At each pontoon end of a floating robot an arm carries a thruster, and the craft stands on a rubber foot below it. One block, welded to the 2 mm end wall, must take both. Heights are from the ground, sideways from the wall's centre line.

The arm's foot has four M6 screws at ±13 mm, at heights 60 and 106; above 138 the arm bends away. At height 83 a cable leaves through a 24 mm hole in the wall and an M12 × 1.5 gland with a 15 mm thread. The foot is 20 high with an M6 × 18 stud pointing up. The thruster pushes 37 N either way, on a line 201 mm from the block, and each foot bears 125 N. The flat wall is 60.7 mm wide between its bends. Sea water; 120 a year.

A 16 mm thick bar suits all three threads. It takes the gland's 15 mm, leaves 5 mm of metal on each side of the foot's M6 in the lower end, and lets the arm's screws end blind.

The block is sawn from 6061 flat bar, 46 wide, and runs from height 20, where the foot seats, to 138, where the arm leaves it. That width leaves 7.3 mm of flat wall on each side for the weld.

The arm's holes are drilled 13.2 deep; with the drill's point, 1.3 mm of metal remains, so no screw opens a way to the hull. The thrust makes 37 × 0.201 = 7.4 N m. Against the block's far edge, 36 mm away, that pulls 206 N on a pair of M6 screws, which is little. Only the gland's hole goes through. Holes are drilled and tapped after welding, so that distortion doesn't shift them.

CAD program (CadQuery, mm):

```python
"""Arm pad. Its face lies on z = 0, and y is the height above the floor. A rubber foot screws into its lower end."""

from math import radians, tan
import cadquery as cq

KEEL = 20
ARM_W, ARM_T, ARM_R, ARM_TOP = 46, 8, 12, 158
PAD_T = 16
PAD_GLAND_Z = 83
PAD_TOP = ARM_TOP - ARM_T - ARM_R  # the pad ends where the arm bends away
PAD_THREAD = (6, 11.5, 13.2)
SOLE_THREAD = (6, 20, 22)
ARM_SCREWS = [(side * 13, z) for side in (-1, 1) for z in (60, 106)]
TAP_DRILL = {3: 2.5, 4: 3.3, 5: 4.2, 6: 5, 12: 10.5}


def tapped(size, thread, drilled):
    """A blind hole, down from z = 0, with the drill's point."""
    r = TAP_DRILL[size] / 2
    return (
        cq.Workplane("XZ")
        .polyline([
            (0, 0),
            (size / 2, 0),
            (size / 2, -thread),
            (r, -thread),
            (r, -drilled),
            (0, -drilled - r * tan(radians(31))),
        ])
        .close()
        .revolve(360, (0, 0, 0), (0, 1, 0))
    )


pad = (
    cq.Workplane("XY")
    .center(0, (PAD_TOP + KEEL) / 2)
    .rect(ARM_W, PAD_TOP - KEEL)
    .extrude(-PAD_T)
    .faces(">Z")
    .workplane(origin=(0, PAD_GLAND_Z, 0))
    .hole(12)  # M12 x 1.5, for a cable gland
)
for x, y in ARM_SCREWS:
    pad = pad.cut(tapped(*PAD_THREAD).translate((x, y, 0)))
pad = pad.cut(
    tapped(*SOLE_THREAD)
    .rotate((0, 0, 0), (1, 0, 0), 90)
    .translate((0, KEEL, -PAD_T / 2))
)

result = pad
```
